Right half of a toy's closed gearbox; 100,000 a year. Datum: crankshaft axis on the mid-plane, where the left half meets it. Positions are (forward, up), mm.

- Crank journal, 10 diameter: (0, 0); its hub starts 11.8 right.
- Guide pin, 4: (0, 20). A leg slides on it from 18.5 right.
- Rear axle, 4: (-63, 9); the rear leg's hub starts 11.8 right.
- Side rod, from the crank to the rear leg's arm at (-55.5, 25.4): it passes over the gear axles' ends, and with its end play comes in to 15.5 right.
- Gear axles, 2, ending 13.6 right: clutch (-9.9, 9.9), middle (-21.2, 16.4), crown (-32.5, 22.9). At their axles, the middle and crown gears start 0.9 and 3.3 left.
- Clutch pinion ends 5.6 right and must lift 0.9 against a 4.2 x 6 spring.
- Motor: face at (-47, 22.9), 25 long, 15 across flats.
- Left half's 5.2 screw posts: (6.5, 13.8), (-9, 24.5), (-54, 8.7).
- Belly: cradle 21.4 wide; screw at (16.6, -5).
- Two 1.1 leads pass along the top.
- Loads: 255 N fore and aft on the guide pin; 570 N on the journal. Both come from 70 N fore or aft at a foot.

Every shaft but the motor's runs across the parting, so one moulding in ABS can form their bearings along its draw, with 1.6 mm walls.

The crank journal gets a plain 10.1 mm bore, 2.5 mm long. The foot's 70 N and the guide pin's 255 N add up to 325 N on the crank pin, 25.8 mm out; with the two journals 20.5 mm apart, this one takes 325 × 36.05 / 20.5 = 570 N. Over 25 mm² that is 23 MPa, about half the yield strength of ABS. Middle and crown axles stand in 4.4 mm posts that reach past the mid-plane almost to their gears, which keeps them upright while the other half goes on. Only the last 2 mm of each gear axle's bore is straight; the rest has draft.

The guide pin's boss reaches 18.3 mm out, 0.2 short of the leg, so little of the pin is unsupported. Its load runs fore and aft, and so do the two webs that brace the boss, 12 mm each way.

A 7.2 mm collar round the clutch spring stops the pinion after 1.35 mm, enough for the 0.9 mm it must lift. Ribs hold the motor by its flats against turning. Three collars locate the left half's posts, and two forks on the outside hold the leads.

The model, in build123d:

```python
"""Gearbox right. x is forward, y left, z up; the crankshaft's axis lies at x = 30, z = -9, and the halves meet at y = 0."""

import math
from build123d import *

FORE, LEFT, UP = Vector(1, 0, 0), Vector(0, 1, 0), Vector(0, 0, 1)
SIDES = (1, -1)  # left, right
WALL = 2.0
THIN_RIB = 1.2
DRAFT = 0.6
PILOT_D = 2.0
CLEAR_D = 2.9
BOSS_D = 5.2
SEAM_Z = 85  # from the floor up to this program's origin
LEAD_D = 1.1
FRONT_HIP_X, FRONT_HIP_Z, REAR_HIP_X = 30, 73, -33
THROW = 3
GUIDE_RISE = 20
CRANK = Vector(FRONT_HIP_X, 0, FRONT_HIP_Z + THROW - SEAM_Z)
GUIDE, REAR_AXLE = CRANK + UP * GUIDE_RISE, Vector(REAR_HIP_X, 0, 0)
PLAY = 0.2
JOURNAL_D = 10
JOURNAL_PLAY = 0.1
CARRIER_Y = 18.5
REAR_AXLE_D = 4
GUIDE_D = 4
GUIDE_BOSS_D = 8
GUSSET = (12, 6.5)
MODULE = 0.5
SHIFT = 0.3
OUTPUT_SHIFT = -0.2
PINION = 10
WHEEL = 42
LAST_PINION = 14
LAST_RISE, TRAIN_RISE = 45, 30  # how steeply the line of centres climbs toward the rear
LAST_WAY, TRAIN_WAY = (-FORE.rotate(Axis.Y, a) for a in (LAST_RISE, TRAIN_RISE))
CLUTCH_AXLE = CRANK + LAST_WAY * MODULE * ((LAST_PINION + WHEEL) / 2 + SHIFT + OUTPUT_SHIFT)
MIDDLE_AXLE, CROWN_AXLE = (CLUTCH_AXLE + TRAIN_WAY * k * MODULE * (PINION + WHEEL) / 2 for k in (1, 2))
AXLES = (CROWN_AXLE, MIDDLE_AXLE, CLUTCH_AXLE)
AXLE_L = 25
AXLE_Y = -13.6
AXLE_SEAT = 2.02
CROWN_ROOT_Y = 3.3
DOG_Y = 0.9
SPRING_Y = -5.6
DOG_H = 0.9
DOG_SPARE = 0.45
SPRING_D = 4.2
SPRING_L = 6
BOX_IN, BOX_WALL, BOX_BOSS_Y = 9, 1.6, 11.5
BOX_OUT, BOX_REAR, BOX_FRONT, BOX_TOP, BOX_UNDER, BOX_BOTTOM = BOX_IN + BOX_WALL, -44, 43.3, 26, -6, -22.3
BOX_OUTLINE = [(BOX_REAR, BOX_TOP, 2.2), (12, BOX_TOP, 14), (BOX_FRONT, 14, 10), (BOX_FRONT, BOX_BOTTOM, 13),
               (25.3, BOX_BOTTOM, 13), (5.8, BOX_UNDER, 3), (BOX_REAR, BOX_UNDER, 3)]  # x, z, corner radius
BOX_SCREWS = [(36.5, 4.8), (21, 15.5), (-24, -0.3)]
BOX_LUG_X, BOX_LUG_Z, BOX_LUG_W, BOX_LUG_T = 46.6, -14, 8, 2.5
CLIP_X, CLIP_Y, CLIP_Z = (-27, 6), -12.8, 24  # two forks hold the leads clear of the side rod, and end short of its end play
MOTOR_FLATS = 15
MOTOR_NOSE = (6.15, 1.6)
MOTOR_CAP = (10, 2)
MOTOR_AT = CROWN_AXLE - FORE * 14.5
MOTOR_TAG_Z = 7.3
MOTOR_RIBS = (5, 19)


def slope(degrees):
    return math.tan(math.radians(degrees))


def above(solid, origin, normal):
    return solid.split(Plane(origin, z_dir=normal), Keep.TOP)


def post(start, way, d, length, draft=DRAFT):
    """A round boss or hole, d across at its start, that widens by the draft along its way."""
    plane = Plane(start, z_dir=way)
    return Solid.make_cone(d / 2, d / 2 + length * slope(draft), length, plane) if draft else Solid.make_cylinder(d / 2, length, plane)


def pin(start, way, d, length):
    return post(start, way, d, length, 0)


def lead_in(mouth, way, d, size=0.3):
    """The chamfer at the mouth of a hole that goes in along way."""
    return post(Vector(mouth) + way * (size + 0.1), -way, d - 0.2, size + 0.1, 45)


def block(xs, ys, zs, way=None, draft=DRAFT):
    """A rib or pocket between those limits; with a way, it widens by the draft along it."""
    low, high = (Vector(*(pick(v) for v in (xs, ys, zs))) for pick in (min, max))
    if way is None:
        return Solid.make_box(*(high - low), Plane(low))
    length = abs((high - low).dot(way))
    root, grow = Plane((low + high) / 2 + way * length / 2, z_dir=-way), 2 * length * slope(draft)
    face = Face.make_rect(*(abs((high - low).dot(v)) + grow for v in (root.x_dir, root.y_dir)), root)
    return Solid.extrude_taper(face, -way * length, draft)


def span(middle, size):
    return middle - size / 2, middle + size / 2


def pilot(mouth, way, depth, d=PILOT_D):
    """The drafted hole in which a tapping screw forms its thread."""
    return post(mouth, way, d + 0.1, depth, -DRAFT) + lead_in(mouth, way, d + 0.1)


def bore(mouth, way, depth, d, land=None):
    """A hole for an axle. With a land, only that much of its far end is straight, and the rest has draft."""
    drafted = 0 if land is None else depth - land
    wide = d + 2 * drafted * slope(DRAFT)
    corners = [(r, 0, z) for r, z in dict.fromkeys([(0, 0), (0, depth), (d / 2, depth), (d / 2, max(drafted, 0.3)), (wide / 2, 0.3), (wide / 2 + 0.3, 0)])]
    return Plane(mouth, z_dir=way) * Solid.revolve(Face(Wire.make_polygon(corners)), 360, Axis.Z)


def box_outline(inset):
    with BuildSketch(Plane.XZ) as outline:
        Polygon(*((x, z) for x, z, _ in reversed(BOX_OUTLINE)), align=None)
        for x, z, radius in BOX_OUTLINE:
            fillet(outline.vertices().sort_by_distance((x, z, 0))[0], radius)
        if inset:
            offset(amount=-inset)
    return outline.sketch


def lug_hole():
    return pin((BOX_LUG_X, 0, BOX_LUG_Z - 1), UP, CLEAR_D, BOX_LUG_T + 2)


def motor_notch():
    """The seat of the motor's end cap in the rear wall, with room for its two tags."""
    rear = (BOX_REAR - 1, BOX_REAR + BOX_WALL + 0.5)
    return pin((rear[0], 0, MOTOR_AT.Z), FORE, MOTOR_CAP[0] + PLAY, rear[1] - rear[0]) + block(rear, span(0, 2.6), span(MOTOR_AT.Z, 2 * MOTOR_TAG_Z + 2))


def guide_bore(side):
    """The guide pin bears at the outer end of its boss, next to the leg."""
    return bore(GUIDE + LEFT * side * (BOX_IN - WALL), LEFT * side, CARRIER_Y - PLAY - BOX_IN + WALL, GUIDE_D + 0.05, land=3)


def box_openings(side):
    """What passes through a half's side wall."""
    way = LEFT * side
    holes = [pin(CRANK + way * (BOX_IN - 0.1), way, JOURNAL_D + JOURNAL_PLAY, 3), bore(REAR_AXLE + way * BOX_BOSS_Y, -way, 4.6, REAR_AXLE_D + 0.1, land=1.5)]
    return holes + [pin((x, -BOX_IN + 0.1, z), way, CLEAR_D, BOX_WALL + 0.2) for x, z in BOX_SCREWS if side < 0]


side = -1

way, inner, outer = LEFT * side, side * BOX_IN, side * BOX_OUT
axle_end = AXLE_Y + AXLE_L + 0.3 if side > 0 else 0.3 - AXLE_Y
with BuildPart() as half:
    for inset, deep, mode in ((0, BOX_OUT, Mode.ADD), (BOX_WALL, BOX_IN, Mode.SUBTRACT)):
        outline = box_outline(inset).face()
        extrude(outline if outline.normal_at().dot(way) > 0 else -outline, amount=deep, taper=1, mode=mode)
    add([post(at + way * BOX_BOSS_Y, -way, d, 2, 5) for at, d in ((CRANK, JOURNAL_D + 3.5), (REAR_AXLE, REAR_AXLE_D + 4))])
    add([post(at + way * (axle_end + 1.2), -way, 5, axle_end + 0.2 - BOX_IN) for at in AXLES])
    add([post(GUIDE + way * (CARRIER_Y - PLAY), -way, GUIDE_BOSS_D, CARRIER_Y - BOX_OUT), post(GUIDE + way * (BOX_IN - WALL), way, GUIDE_BOSS_D - 1, WALL + 0.5),
         post(REAR_AXLE + way * (BOX_BOSS_Y - 4.5), way, REAR_AXLE_D + 2.6, 2.5),
         block((MOTOR_AT.X + 0.1, MOTOR_AT.X + 1.3), (0, inner + side * 0.5), (BOX_UNDER + 1, BOX_TOP - 1), way),
         *(block(span(MOTOR_AT.X - x, THIN_RIB), (side * (MOTOR_FLATS + PLAY) / 2, inner + side * 0.5), span(MOTOR_AT.Z, 12)) for x in MOTOR_RIBS),
         block((BOX_FRONT - 1, BOX_LUG_X + 3.6), (0, side * BOX_LUG_W / 2), (BOX_LUG_Z, BOX_LUG_Z + BOX_LUG_T))])
    gusset = block(span(GUIDE.X, 2 * GUSSET[0]), (outer + side * GUSSET[1], outer - side * 0.5), span(GUIDE.Z, THIN_RIB), -way)
    for k in SIDES:
        gusset = above(gusset, GUIDE + FORE * k * GUSSET[0] + way * (BOX_OUT + 1), -FORE * k * (GUSSET[1] - 1) - way * (GUSSET[0] - GUIDE_BOSS_D / 2))
    add(gusset)
    if side > 0:
        add([post((x, -BOX_IN, z), LEFT, BOSS_D, 2 * BOX_IN + 0.5) for x, z in BOX_SCREWS])
        add([pilot((x, -BOX_IN, z), LEFT, 2 * BOX_IN) for x, z in BOX_SCREWS], mode=Mode.SUBTRACT)
        mouths = [inner] * 3
    else:
        add([post((x, inner + 1.2, z), way, BOSS_D + 2.4, 1.7) - post((x, inner, z), LEFT, BOSS_D + PLAY, 1.3, 8) for x, z in BOX_SCREWS])
        mouths = [CROWN_ROOT_Y - PLAY, DOG_Y - PLAY, SPRING_Y - SPRING_L]
        add([post(at + LEFT * y, way, 4.4, y - inner + 0.5) for at, y in zip(AXLES[:2], mouths)])
        add([block(span(x, 3), (CLIP_Y - 2, outer + 0.5), span(CLIP_Z + k * (LEAD_D + THIN_RIB + 0.1) / 2, THIN_RIB), LEFT) for x in CLIP_X for k in SIDES])
        add(post(CLUTCH_AXLE + LEFT * (SPRING_Y - DOG_H - DOG_SPARE), way, 7.2, 2.8))  # the clutch pinion lifts as far as this
        add(post(CLUTCH_AXLE + LEFT * (mouths[2] - THIN_RIB), LEFT, 7.2, 3))
        add(post(CLUTCH_AXLE + LEFT * mouths[2], LEFT, SPRING_D + 0.4, 5, 1), mode=Mode.SUBTRACT)
    add([bore(at + LEFT * y, way, axle_end - side * y, AXLE_SEAT, land=2) for at, y in zip(AXLES, mouths)], mode=Mode.SUBTRACT)
    add([*box_openings(side), motor_notch(), pin(MOTOR_AT - FORE, FORE, MOTOR_NOSE[0] + 0.1, 3),
         guide_bore(side), lug_hole()], mode=Mode.SUBTRACT)

result = half.part
```
